The front of a small robot's head closes over a stereo camera and has to come off for access to it. Measure from the midpoint between the lenses, with depth counted back from the foremost plane of the face. The lens barrels are 15 mm in diameter, 63 mm apart, and end at depth 0.8 mm. The camera's body begins at depth 6 mm; it is 124 mm wide and 30 mm high, with 13 mm corner radii. The head's shell begins at depth 9.2 mm, where it is 146 mm wide and 56 mm high. Its 2.2 mm tapping screws come from behind at 54 mm to each side and 19.5 mm above and below, through seats whose front faces lie at depth 20 mm, and reach 6.5 mm beyond those faces. No screws may show from the front. The face takes knocks in falls. 150 a year, indoors.

I shape the plate as a shallow dish with 2 mm walls that carries on the shell's curves. It narrows from the seam to about 124 × 40 mm at the front and ends 0.4 mm before the shell.

The lenses must see out but not take the blow when the robot falls on its face. They look through 16 mm holes, with 0.5 mm all round, and stay 0.8 mm behind the surface.

The screws come from behind, so four posts 6 mm in diameter reach back to the shell's seats at depth 20 mm. They pass above and below the camera's rounded corners, where there is room. Each has a 1.7 mm pilot hole 8 mm deep, and the front stays unbroken.

The curved skin and the long posts print in one piece in PA12 powder. At 150 a year that saves a mould.

CAD program (FreeCAD, mm):

```python
"""Face plate. The midpoint between the lenses is x = z = 0, with z up; the foremost plane of the face is y = -82, and depth runs toward +y."""

import math
import FreeCAD as App
import Part
from FreeCAD import Vector

TAPPING_PILOT = 1.7
LENS_X, LENS_D, FACE_Y, FACE_SEAM, FACE_POST = 31.5, 16, -82, -73, (54, 19.5)
WALL = 2
HEAD = [
    (FACE_Y, -62, 62, -20, 20, 3.4),
    (-79, -68, 68, -25, 25, 3.5),
    (-73, -73, 73, -28, 28, 3.6),
    (-60, -77, 77, -30, 30, 3.6),
    (-35, -78, 78, -30, 30, 3.5),
    (-5, -76, 76, -30, 29, 3.4),
    (17, -69, 69, -29, 24, 3.1),
    (31, -58, 58, -24, 17, 2.9),
    (37, -42, 42, -16, 7, 2.6),
]
Y = Vector(0, 1, 0)


def four(x, y):
    return [(sx * x, sy * y) for sx in (-1, 1) for sy in (-1, 1)]


def spline(points, start, end):
    """A cubic spline through 13 points at parameters 0 to 12, with exact end derivatives."""
    first, last = points[0] + start * (1 / 3), points[-1] - end * (1 / 3)
    diagonal = [7.0] + [8.0] * 9 + [7.0]
    poles = [p * 12 for p in points[1:-1]]
    poles[0] = poles[0] - first * 3
    poles[-1] = poles[-1] - last * 3
    for k in range(1, 11):
        f = 2 / diagonal[k - 1]
        diagonal[k] -= 2 * f
        poles[k] = poles[k] - poles[k - 1] * f
    poles[-1] = poles[-1] * (1 / diagonal[-1])
    for k in range(9, -1, -1):
        poles[k] = (poles[k] - poles[k + 1] * 2) * (1 / diagonal[k])
    curve = Part.BSplineCurve()
    curve.buildFromPolesMultsKnots(
        [points[0], first, *poles, last, points[-1]],
        [4] + [1] * 11 + [4],
        [float(k) for k in range(13)],
        False,
        3,
    )
    return curve.toShape()


def section(y, x0, x1, z0, z1, n, mid):
    """The outline across Y at y: x0 to x1 wide at height mid, z0 to z1 high. n: 2 an ellipse, 3 full, 6 nearly square."""
    x, half, edges = (x0 + x1) / 2, (x1 - x0) / 2, []
    for high in (z1 - mid, z0 - mid):
        fine = []
        for k in range(401):
            t = k * math.pi / 400
            rise = abs(math.sin(t)) ** (2 / n) if 0 < k < 400 else 0
            across = math.copysign(abs(math.cos(t)) ** (2 / n), math.cos(t))
            fine.append(Vector(x - half * across, y, mid + high * rise))
        run = [0]
        for a, b in zip(fine, fine[1:]):
            run.append(run[-1] + (b - a).Length)
        points = [fine[0]]
        for k in range(1, 12):
            s = run[-1] * k / 12
            i = max(j for j in range(400) if run[j] <= s)
            points.append(fine[i] + (fine[i + 1] - fine[i]) * ((s - run[i]) / (run[i + 1] - run[i])))
        points.append(fine[-1])
        way = Vector(0, 0, math.copysign(run[-1] / 12, high))
        edges.append(spline(points, way, way * -1))
    return Part.Wire(edges)


def even(rows, count):
    """Rows at even steps, on curves that pass through the given ones and never overshoot them."""
    steps = [math.hypot(b[0] - a[0], max(abs(v - u) for u, v in zip(a[1:5], b[1:5]))) for a, b in zip(rows, rows[1:])]
    rates = [[(v - u) / h for u, v in zip(a, b)] for a, b, h in zip(rows, rows[1:], steps)]
    slopes = [rates[0], *([2 * p * q / (p + q) if p * q > 0 else 0 for p, q in zip(a, b)] for a, b in zip(rates, rates[1:])), rates[-1]]
    out = []
    for i in range(count):
        s, k = i * sum(steps) / (count - 1), 0
        while k < len(steps) - 1 and s > steps[k]:
            s, k = s - steps[k], k + 1
        t, h = s / steps[k], steps[k]
        out.append([(1 + 2 * t) * (1 - t) ** 2 * a + t * (1 - t) ** 2 * h * p + t * t * (3 - 2 * t) * b + t * t * (t - 1) * h * q for a, b, p, q in zip(rows[k], rows[k + 1], slopes[k], slopes[k + 1])])
    return out


def head_skin(wall=0.0, count=19):
    """A smooth solid with flat ends along Y through the rows of HEAD. With a wall: the room inside it."""
    rows = even([(*r, (r[3] + r[4]) / 2) for r in HEAD], count)
    if wall:
        inner, first, last = [], rows[0][0] + wall, rows[-1][0] - wall
        for k, r in enumerate(rows):
            a, b = rows[max(k - 1, 0)], rows[min(k + 1, count - 1)]
            slopes = [(b[i] - a[i]) / (b[0] - a[0]) for i in range(1, 5)]
            flare = (slopes[1] - slopes[0] + slopes[3] - slopes[2]) / 4
            shift = wall * flare / math.hypot(1, flare)
            spans = [r[i + 1] + s * shift + wall * math.hypot(1, s) * (-1 if i % 2 else 1) for i, s in enumerate(slopes)]
            inner.append((r[0] + shift, *spans, *r[5:]))
        rows = [(first, *inner[0][1:]), *[r for r in inner[1:-1] if first < r[0] < last], (last, *inner[-1][1:])]
    return Part.makeLoft([section(*r) for r in rows], True, False, False, 8)


def head_shell():
    return head_skin().cut(head_skin(WALL))


back = FACE_SEAM - 0.2
part = head_shell().cut(Part.makeBox(180, 50 - back, 80, Vector(-90, back, -40)))

posts = [Part.makeCylinder(3, 25, Vector(x, FACE_SEAM + 11, z), -Y) for x, z in four(*FACE_POST)]
room = head_skin(WALL / 2)
part = part.fuse([post.common(room) for post in posts]).removeSplitter()

holes = [Part.makeCylinder(TAPPING_PILOT / 2, 8, Vector(x, FACE_SEAM + 11, z), -Y) for x, z in four(*FACE_POST)]
holes += [Part.makeCylinder(LENS_D / 2, 2 * WALL, Vector(s * LENS_X, FACE_Y, 0), Y) for s in (-1, 1)]
part = part.cut(holes)

result = part
Part.show(result)
```
